- Upper half of a walking toy's left leg, joined rigidly to the shin and steered at its top by a swinging link.
- Datum: the top pivot's centre, and the shin's outer face as z = 0, outward positive.
- Top pivot: a pin fixed in the link, shank 4.25 mm. Its head is 4.9 mm across, from z = 3.35 to 4.45. The link's end face is at z = 0.8. The leg swings on it at every step.
- Shin: three fixed pins at 39 mm down, 46 mm down, and 46 mm down and 7 mm to the rear. Their collars end at z = 1.0, and hexagon ends of 4.2 mm over corners reach z = 4.45.
- Side load at the top pivot: 1.7 N, with the robot's weight on its toe.
- Children reuse the piece in other builds with the same pins, and must tell at sight which knee hole takes the lower front pin.
- 100,000 a year.

The pins leave room for a bar from z = 1.0 to 4.5, so it is 3.5 mm thick and nothing stands proud. Moulded ABS lets the hexagon corners bite into 4 mm holes and still releases them.

At the top, a 4.4 mm hole turns on the pin over 2.2 mm. A 5.1 mm recess hides the head. The three knee pins stand in an L, so the joint can't turn.

Three more 4 mm holes, at 7, 25.5 and 39 mm down, are there for other builds. The one at 25.5 mm is the section to check: 1.7 × 25.5 = 43 N·mm over 36 mm³ gives 1.2 MPa. The bar widens to about 10 mm there for a thigh's outline, not for strength.

A shallow pocket in the back thins the solid stretch between the two upper 4 mm holes. A notch in the outer face marks the hole for the lower front pin. With a flat back, a simple two-plate mould does.

The model, in build123d:

```python
"""Thigh left. Its back is at z = 0 here, which is z = 1.0 in the brief; x runs to the rear, y up from the top pivot."""

import math
from build123d import *

BAR = 3.5  # thickness of every bar
R = 3.5  # half a bar's width
PITCH = 7
HOLE = 4
RECESS_D = 5.1
SEAT = 2.2
HEADED_HOLE = 4.4
LEAD_IN = 0.3
DRAFT, BEVEL = 1, 0.4
CORE_DEPTH = 2


def place(origin, angle, point):
    """Where a point of a piece lies when the piece stands at origin, turned by angle."""
    c, s = math.cos(math.radians(angle)), math.sin(math.radians(angle))
    return origin[0] + point[0] * c - point[1] * s, origin[1] + point[0] * s + point[1] * c


def bearing(a, b):
    return math.degrees(math.atan2(b[1] - a[1], b[0] - a[0]))


O = (0, 0)
THIGH_HOLES = [(0, -PITCH), (0, -25.5), (PITCH, -39)]
KNEE = [(0, -39), (0, -46), (PITCH, -46)]


def outline(corners, z=0):
    """The face inside a belt laid anticlockwise round corners (x, y) and wheels (x, y, r); a negative r is a hollow."""
    wheels = [(*c, 0)[:3] for c in corners]
    runs = []
    for a, b in zip(wheels, wheels[1:] + wheels[:1]):
        way = bearing(a, b) + math.degrees(math.asin((a[2] - b[2]) / math.dist(a[:2], b[:2])))
        runs.append((way, Vector(*place(a, way, (0, -a[2])), z), Vector(*place(b, way, (0, -b[2])), z)))
    edges = []
    for wheel, before, after in zip(wheels, runs[-1:] + runs, runs):
        if wheel[2]:
            turn = (after[0] - before[0]) % 360 - (360 if wheel[2] < 0 else 0)
            edges.append(Edge.make_three_point_arc(before[2], (*place(wheel, before[0] + turn / 2, (0, -wheel[2])), z), after[1]))
        edges.append(Edge.make_line(after[1], after[2]))
    return Face(Wire(edges))


def box(x0, x1, y0, y1, r=0):
    return [(x0 + r, y0 + r, r), (x1 - r, y0 + r, r), (x1 - r, y1 - r, r), (x0 + r, y1 - r, r)]


def disc(at, d):
    return Face(Wire.make_circle(d / 2, Plane(origin=(*at, 0))))


def pad(shape, z0, z1, draft=DRAFT, mode=Mode.ADD):
    """Extrudes an outline from z0 to z1; it narrows on the way."""
    face = shape if isinstance(shape, Face) else outline(shape)
    body = extrude(face if face.normal_at().Z > 0 else -face, amount=abs(z1 - z0), taper=draft, mode=Mode.PRIVATE)
    add((body if z1 > z0 else body.mirror(Plane.XY)).moved(Pos(0, 0, z0)), mode=mode)


def pocket(shape, z0, z1, draft=DRAFT):
    pad(shape, z0, z1, draft, Mode.SUBTRACT)


def spun(profile, points, z0, z1, mode):
    """Revolves a half section (r, s) at each point; s runs from the level z0 toward z1."""
    for point in points:
        turned(profile, at=Location((*point[:2], z0), (0 if z1 > z0 else 180, 0, 0)), mode=mode)


def pin_holes(points, back=0):
    """The kit's hole through a bar, chamfered at both mouths."""
    r, mouth = HOLE / 2, HOLE / 2 + LEAD_IN
    spun([(0, -8), (mouth + 0.15, -8), (mouth, 0), (r, LEAD_IN), (r, BAR - LEAD_IN), (mouth, BAR), (mouth + 0.15, BAR + 8), (0, BAR + 8)], points, back, back + BAR, Mode.SUBTRACT)


def key_notch(point, angle, face):
    """The notch in a bar's face that marks which hole a pin takes."""
    pocket(outline(box(0, 3.4, -0.55, 0.55)).moved(Pos(*point, 0) * Rot(0, 0, angle)), face, face - 0.8)


def pivot_holes(points, back=0, seat=SEAT, d=HOLE):
    """Holes that turn on a pin, recessed for its barbs or its head."""
    r = d / 2
    spun([(0, -1), (r + LEAD_IN + 0.02, -1), (r + LEAD_IN, 0), (r, LEAD_IN), (r, seat), (RECESS_D / 2, seat), (RECESS_D / 2 + 0.06, seat + 6), (0, seat + 6)], points, back, back + seat, Mode.SUBTRACT)


def cored(shape, round_holes=(), back=0, depth=CORE_DEPTH):
    """A pocket in a bar's back that leaves a boss round each hole."""
    for face in outline(shape).cut(*[disc(p, 7.2) for p in round_holes]).faces() if round_holes else [outline(shape)]:
        pocket(face, back, back + depth)


def bevel(part, size=BEVEL):
    """Breaks the edges between a bar's outer face and its sides."""
    faces = part.faces()
    sides = {e for f in faces if abs(f.normal_at().Z) < 0.1 for e in f.edges()}
    chamfer([e for f in faces if f.normal_at().Z > 0.3 for e in f.edges() if e in sides], size)


def turned(profile, axis=Axis.Z, at=Location(), mode=Mode.ADD):
    """Revolves a half section: (r, z) about Z, or (x, r) about X."""
    section = Plane.XZ * outline(profile) if axis == Axis.Z else outline(profile)
    add(Solid.revolve(section, 360, axis).moved(at), mode=mode)


with BuildPart() as p:
    pad([(0, 0, R), (-R, -9), (-6.2, -16), (-6.8, -38), (*KNEE[1], R), (*KNEE[2], R), (PITCH, -39, R), (R, -31)], 0, BAR)
    bevel(p)
    cored([(-2.1, -11), (-4.6, -16.4), (-4.6, -21.4), (2, -21.4), (2, -11)], depth=1.2)
    pivot_holes([O], d=HEADED_HOLE)
    pin_holes(THIGH_HOLES + KNEE)
    key_notch(KNEE[1], 90, BAR)

result = p.part
```
